Between a dredging pump's volute cover and its oil motor, this part holds the shaft's bearings and upper seal in oil and keeps water out; 60 a year. Up the shaft's axis from the cover's top there are four M8 studs on a 136 mm circle, a 110 mm seal plate with an O-ring standing 8 mm high, a seal seat 45 mm across from 33.6 to 40.6, two bearings 80 mm across from 47.6 to 89.6, a coupling 76 mm across turning from 109 to 157, and at 169.6 the motor's adapter, with a 100 mm bore, an O-ring in its mouth and four M10 bolts on a 125 mm circle. The 10 kg motor reacts with 66 N m; oil is filled from the side at 28 and 112 mm, and the coupling's set screw, also at 112, must be reached.

Seal, bearings and motor share one axis, so their seats belong in one piece. From solid bar most of the metal between the two flanges would become chips. A sand casting in ductile iron gives the waisted shape round a single core, and turning finishes the fits.

- The foot is 160 mm across and the neck 146, for their bolt circles. The 98 mm barrel between them leaves 9 mm of wall at the bearings and room for nuts on the foot.
- The bearings stand against a shoulder and are held by a circlip.
- Above them the bore is 82 mm, 3 mm clear of the coupling.
- A 6 mm spigot centres the adapter. Its end, like the mouth of the 110 mm bore, has a 20 degree cone so that the O-rings aren't cut.
- Two M8 holes in the side take the oil plugs. The upper one lines up with the coupling's set screw, so it also lets the key in, before the coupling's sleeve goes on and covers the screw.

CAD program (CadQuery, mm):

```python
"""Pump housing. z runs up the shaft's axis; the cover's top, from which the brief measures, lies at z = 84.4 (PUMP_FOOT)."""

import math
import cadquery as cq

STOUT = 12.7
CLEAR = {3: 3.4, 4: 4.5, 5: 5.5, 6: 6.6, 8: 9, 10: 11, 16: 16.5}
PISTON_PILOT = 100
PISTON_PCD = 125
SEAT_FIT = 0.02  # taken off the bearings' diameter, for an N7 seat
LEAD_IN, LEAD_ANGLE = 2.2, 20  # ISO 3601-2: the cone at the mouth of a bore that an O-ring is pushed into
LEAD_FLARE = LEAD_IN * math.tan(math.radians(LEAD_ANGLE))
GASKET_SET = 1.7
VOLUTE_HIGH = 70
COVER_Z = VOLUTE_HIGH + GASKET_SET
PUMP_FOOT = COVER_Z + STOUT
PUMP_BEARING = (35, 80, 21)
PUMP_SEAT = 132
PUMP_CLIP, PUMP_NUT = PUMP_SEAT + 2 * PUMP_BEARING[2], 11
SEAL_D = 45
SEAL_SEAT = 7
SEAL_FACES = (80, 118)
FOOT_PCD, FOOT_D, FOOT_THICK, FOOT_SEAT, FOOT_SEAT_R = 136, 160, 14, 13, 57
SEAL_PLATE_D, SEAL_PLATE_TOP = 100, PUMP_FOOT + 8
PUMP_NECK = 254
PUMP_SPIGOT, SPIGOT_LEAD_IN = 6, 1.5  # length of the spigot that centres the adapter, and of the cone at its end
PUMP_COUPLING_Z = PUMP_CLIP + PUMP_NUT + 1
GEAR_SCREW = 10
PUMP_BARREL = 49
OIL_PLUG_ZS = (112, PUMP_COUPLING_Z + GEAR_SCREW)  # plugs of the seals' and the bearings' oil; a key reaches the lower hub's set screw through the second hole

SEAL_PLATE_RINGS = [(SEAL_PLATE_D, COVER_Z + 5), (110, PUMP_FOOT + 3)]  # bore and foot of the O-ring that seals in the cover, and of that in the housing


def turned(*corners):
    """A round piece from half its section, through (radius, z) corners."""
    return cq.Workplane("XZ").polyline(corners).close().revolve(360, (0, 0, 0), (0, 1, 0))


seat, seal_top, bore = (PUMP_BEARING[1] - SEAT_FIT) / 2, SEAL_FACES[1] + SEAL_SEAT, SEAL_PLATE_RINGS[1][0] / 2
spigot, top, flare = PISTON_PILOT / 2 - 0.03, PUMP_NECK + PUMP_SPIGOT, SPIGOT_LEAD_IN * math.tan(math.radians(LEAD_ANGLE))

# the cast foot, barrel and neck flange, with the spigot; the barrel's two ends are the smallest circles
outside = turned(
    (0, PUMP_FOOT), (FOOT_D / 2, PUMP_FOOT), (FOOT_D / 2, PUMP_FOOT + FOOT_THICK),
    (PUMP_BARREL, PUMP_FOOT + FOOT_THICK + 6.8), (PUMP_BARREL, PUMP_NECK - 20),
    (73, PUMP_NECK - 15), (73, PUMP_NECK), (spigot, PUMP_NECK),
    (spigot, top - SPIGOT_LEAD_IN), (spigot - flare, top), (0, top),
).edges("%CIRCLE").edges(cq.selectors.RadiusNthSelector(0)).fillet(4)

inside = turned(
    (0, PUMP_FOOT), (bore + LEAD_FLARE, PUMP_FOOT), (bore, PUMP_FOOT + LEAD_IN), (bore, SEAL_PLATE_TOP), (38, SEAL_PLATE_TOP),
    (38, SEAL_FACES[1] - 1), (SEAL_D / 2 + 0.5, SEAL_FACES[1] - 1), (SEAL_D / 2, SEAL_FACES[1] - 0.5), (SEAL_D / 2, seal_top), (18, seal_top),
    (18, PUMP_SEAT - 4), (35, PUMP_SEAT - 4), (35, PUMP_SEAT), (seat, PUMP_SEAT),
    (seat, PUMP_CLIP), (41.75, PUMP_CLIP), (41.75, PUMP_CLIP + 2.65), (seat, PUMP_CLIP + 2.65),
    (seat, PUMP_CLIP + 8), (41, PUMP_CLIP + 10), (41, top), (0, top),
)

foot_holes = (
    cq.Workplane("XY", origin=(0, 0, PUMP_FOOT + 20))
    .polarArray(FOOT_PCD / 2, 0, 360, 4)
    .circle(CLEAR[8] / 2)
    .extrude(-20)
)
nut_seat = (
    cq.Workplane("XY", origin=(0, 0, PUMP_FOOT + FOOT_SEAT))
    .circle((FOOT_D + 1) / 2)
    .circle(FOOT_SEAT_R)
    .extrude(7)
)  # the nuts' seat
neck_holes = (
    cq.Workplane("XY", origin=(0, 0, PUMP_NECK))
    .polarArray(PISTON_PCD / 2, 45, 360, 4)
    .circle(10 / 2)
    .extrude(-20)
)

result = outside.cut(inside).cut(foot_holes).cut(nut_seat).cut(neck_holes)
for z in OIL_PLUG_ZS:
    plug = cq.Workplane("YZ", origin=(PUMP_BARREL + 1, 0, z)).circle(8 / 2).extrude(-14)
    result = result.cut(plug.rotate((0, 0, 0), (0, 0, 1), 45))
```
